Four drone arms meet between two flat plates 8 mm apart, and this piece fills the middle and keeps their roots from turning when a motor's reaction of up to 0.62 N m comes down an arm. The arms are 18 mm wide, lie at 30° to the long axis and end 26 mm from the centre with 2.5 mm corner radii; the screws nearest their ends are 32 and 50 mm out. From the same centre, screw heads 5.7 mm across hang from the upper plate on a 30.5 mm square, M3 nuts 5.6 mm across stand on the lower one at ±11 mm along the axis, a cable passes through the middle in a collar 9.5 mm across that stands 1 mm above the lower plate, the plates give 84 × 52 mm of room, and 5,000 are needed a year.

The piece has to be exactly as thick as the arms, or the plates would clamp one and not the other. Routing it from the same 8 mm G10 sheet as the arms settles that.

The outline is a 62 × 48 mm rectangle with four notches, each 0.1 mm clear of its arm at the end and on both sides. The flanks are short: with their corners rounded, only about 2 mm of each stays straight. With the outer screw 50 mm out as the other support, 0.62 N m presses a flank with only about 620 / 21 = 30 N. The notches' inner corners have a 2 mm radius, which a 3 mm cutter can reach and which clears the arms' 2.5 mm corners.

A slot of 36 × 14 mm clears both nuts and the cable's collar. Four 6.6 mm holes clear the screw heads. They leave a web of 1.8 mm to the notches, the thinnest place, but it is held flat between the plates.

The model, in FreeCAD:

```python
"""Root key. Fills the centre between the plates and keeps the arm roots from turning"""

import math

import FreeCAD as App
import Part
from FreeCAD import Vector

ARM_ANGLE = 30
ARM_T = 8
ARM_W = 18
ARM_ROOT = 26
KEY_L, KEY_W, KEY_PLAY = 62, 48, 0.1
STACK = 30.5  # standard board stack
POD_SCREWS = ((-11, 0), (11, 0))
ARM_WAYS = (180 + ARM_ANGLE, 180 - ARM_ANGLE, ARM_ANGLE, -ARM_ANGLE)  # front left, front right, rear right, rear left


def square(pitch):
    return [(i * pitch / 2, j * pitch / 2) for i in (-1, 1) for j in (-1, 1)]


def span(x, y):
    """A block between two x and two y, as thick as the arms."""
    return Part.makeBox(x[1] - x[0], y[1] - y[0], ARM_T, Vector(x[0], y[0], 0))


def slot(length, width):
    """A slot along x, with length between the centres of its ends."""
    x, r = length / 2, width / 2
    edges = [
        Part.LineSegment(Vector(-x, -r, 0), Vector(x, -r, 0)),
        Part.Arc(Vector(x, -r, 0), Vector(x + r, 0, 0), Vector(x, r, 0)),
        Part.LineSegment(Vector(x, r, 0), Vector(-x, r, 0)),
        Part.Arc(Vector(-x, r, 0), Vector(-x - r, 0, 0), Vector(-x, -r, 0)),
    ]
    wire = Part.Wire([e.toShape() for e in edges])
    return Part.Face(wire).extrude(Vector(0, 0, ARM_T))


def uprights(shape):
    """The upright edges, from the centre outwards."""
    edges = [e for e in shape.Edges if e.BoundBox.ZLength > ARM_T / 2]
    return sorted(edges, key=lambda e: math.hypot(e.CenterOfMass.x, e.CenterOfMass.y))


key = span((-KEY_L / 2, KEY_L / 2), (-KEY_W / 2, KEY_W / 2))
for way in ARM_WAYS:
    arm = span((ARM_ROOT - KEY_PLAY, KEY_L), (-ARM_W / 2 - KEY_PLAY, ARM_W / 2 + KEY_PLAY))
    key = key.cut(arm.rotated(Vector(0, 0, 0), Vector(0, 0, 1), way))

key = key.makeFillet(2, uprights(key)[:8])
key = key.makeFillet(0.5, uprights(key)[-8:])

key = key.cut(slot(2 * POD_SCREWS[1][0], 14))
for x, y in square(STACK):
    key = key.cut(Part.makeCylinder(3.3, ARM_T, Vector(x, y, 0)))

result = key
Part.show(result)
```
